In a servo's gear train, this pinion drives the output gear and carries the larger wheel that drives it in turn. Measure from its lower face, z 0.

It turns on a hardened 5 mm pin, which sits with 0.01 mm of play in two fixed bushes, one below z -6.7 and one above z 16.8. The output gear has 31 teeth of module 0.8, shift -0.5, at 17.2 mm centres, with its face from z 1.1 to 10.4. The wheel is a separate piece 5.8 mm thick, between z 10.8 and 16.6. A shim lies below at z 0, and a fixed bush face above at z 16.8.

At worst it passes 6.9 N m, which puts 1.5 kN on the output mesh and bends the pin. Tilt and play here show directly at the servo's output, so keep both small. Grease for life; 1,200 a year.

The centres leave 43 - 31 = 12 teeth. So few would be undercut, and a shift of +0.5 cures that and also lifts the root circle to 8.4 mm. Round a 5.02 mm bore that leaves 1.7 mm of solid rim. The 0.02 mm of running play is kept small, because it shows at the output.

Over the top 5.8 mm the same teeth are turned down to 10.6 mm, as a toothed stub for the wheel. The wheel's torque then passes through twelve flanks and does not rely on a press fit.

The top 4 mm of the bore is opened to 5.4 mm. The mesh load sits low on the gear, and with this relief the pin gives about equally under both ends of the bearing length, so the gear stays upright.

It is turned and hobbed from 16MnCr5, case-hardened for the 1.5 kN on small teeth, and ground.

The part in build123d (millimetres):

```python
"""Third pinion, drawn upside down: z = 0 is its upper face, at the wheel's end, and its lower face is at z = 16.6."""

import math
from collections import namedtuple
from build123d import *

LEAD_IN = 0.3
CLOSE_RUN = 0.02
BACKLASH, CLOSE_BACKLASH = 0.03, 0.015  # off each tooth
Gear = namedtuple("Gear", "teeth module shift backlash angle", defaults=[BACKLASH, 20])
PINION_3 = Gear(12, 0.8, 0.5, CLOSE_BACKLASH)
MID_PIN_D = 5
PINION_3_L = 16.6
WHEEL_3_T = 5.8
BORE_RELIEF = (5.4, 4)  # at the top of the third pinion: the pin gives equally under both ends of the bore, and the gear stays upright
STUB_3 = (9, 10.6)
TOOTH_CHAMFER, QUENCH_R = 0.15, 0.5
UP = (Align.CENTER, Align.CENTER, Align.MIN)


def polar(r, a):
    return r * math.cos(a), r * math.sin(a)


def tip_d(gear):
    return gear.module * (gear.teeth + 2 + 2 * gear.shift)


def root_d(gear):
    return gear.module * (gear.teeth - 2.5 + 2 * gear.shift)


def half_tooth(gear, r, thicker=0):
    """Half the angle that a tooth fills at radius r."""
    angle, pitch_r = math.radians(gear.angle), gear.module * gear.teeth / 2
    here = math.acos(min(pitch_r * math.cos(angle) / r, 1))
    thickness = gear.module * (math.pi / 2 + 2 * gear.shift * math.tan(angle)) - gear.backlash + thicker
    return thickness / (2 * pitch_r) + math.tan(angle) - angle - math.tan(here) + here


def teeth(gear, outside=None):
    """Involute teeth with the root fillet that a hob leaves, the first one on +x."""
    root, tip, step = root_d(gear) / 2, (outside or tip_d(gear)) / 2, math.tau / gear.teeth
    pitch_r, slope = gear.module * gear.teeth / 2, math.tan(math.radians(gear.angle))
    land, roll = gear.module * (math.pi / 4 - 1.25 * slope) + gear.backlash / 2, (pitch_r - root) / slope
    start = math.hypot(root, roll)
    flank = [(r, half_tooth(gear, r)) for r in (start + (tip - start) * t for t in (0, 0.08, 0.25, 0.55, 1))]
    foot = [(math.hypot(root, u), step / 2 - math.atan(u / root) + (u - land) / pitch_r) for u in (0, roll / 2)] + flank[:1]
    with BuildLine(mode=Mode.PRIVATE) as tooth:
        for side in (-1, 1):
            ThreePointArc([polar(r, side * a) for r, a in foot])
            Spline([polar(r, side * a) for r, a in flank])
        ThreePointArc(polar(tip, -flank[-1][1]), (tip, 0), polar(tip, flank[-1][1]))
        ThreePointArc(polar(*foot[0]), polar(root, step / 2), polar(root, step - foot[0][1]))
    with BuildSketch() as sketch:
        make_face([edge.rotate(Axis.Z, k * 360 / gear.teeth) for k in range(gear.teeth) for edge in tooth.edges()])
    return sketch.sketch


def turned(profile, rounded=()):
    """The half section (radius, height) of a round piece; rounded: its corners that the quench would crack."""
    with BuildSketch(Plane.XZ) as sketch:
        Polygon(*profile, align=None)
        for corner in rounded:
            fillet(sketch.vertices().sort_by_distance(corner)[0], QUENCH_R)
    return sketch.sketch


def pinion_profile(gear, bore, length, stub, stub_l):
    """The blank of a pinion, with the stub for its wheel at z = 0."""
    a, b, s, c = bore / 2, tip_d(gear) / 2, stub[1] / 2, TOOTH_CHAMFER
    return [(a + c, 0), (s - LEAD_IN, 0), (s, LEAD_IN), (s, stub_l), (b, stub_l), (b, length - c), (b - c, length),
            (a + c, length), (a, length - c), (a, c)]


def hobbed(profile, gear, hole=None, rounded=()):
    """A turned blank with its teeth, and the broached hole of a wheel."""
    length = max(z for _, z in profile)
    with BuildPart() as piece:
        revolve(turned(profile, rounded), Axis.Z)
        extrude(teeth(gear, tip_d(gear) + BACKLASH), length, mode=Mode.INTERSECT)
        if hole:
            extrude(hole, length, dir=(0, 0, 1), mode=Mode.SUBTRACT)
    return piece.part


with BuildPart() as pinion:
    add(hobbed(pinion_profile(PINION_3, MID_PIN_D + CLOSE_RUN, PINION_3_L, STUB_3, WHEEL_3_T), PINION_3))
    Cylinder(BORE_RELIEF[0] / 2, BORE_RELIEF[1], align=UP, mode=Mode.SUBTRACT)

result = pinion.part
```
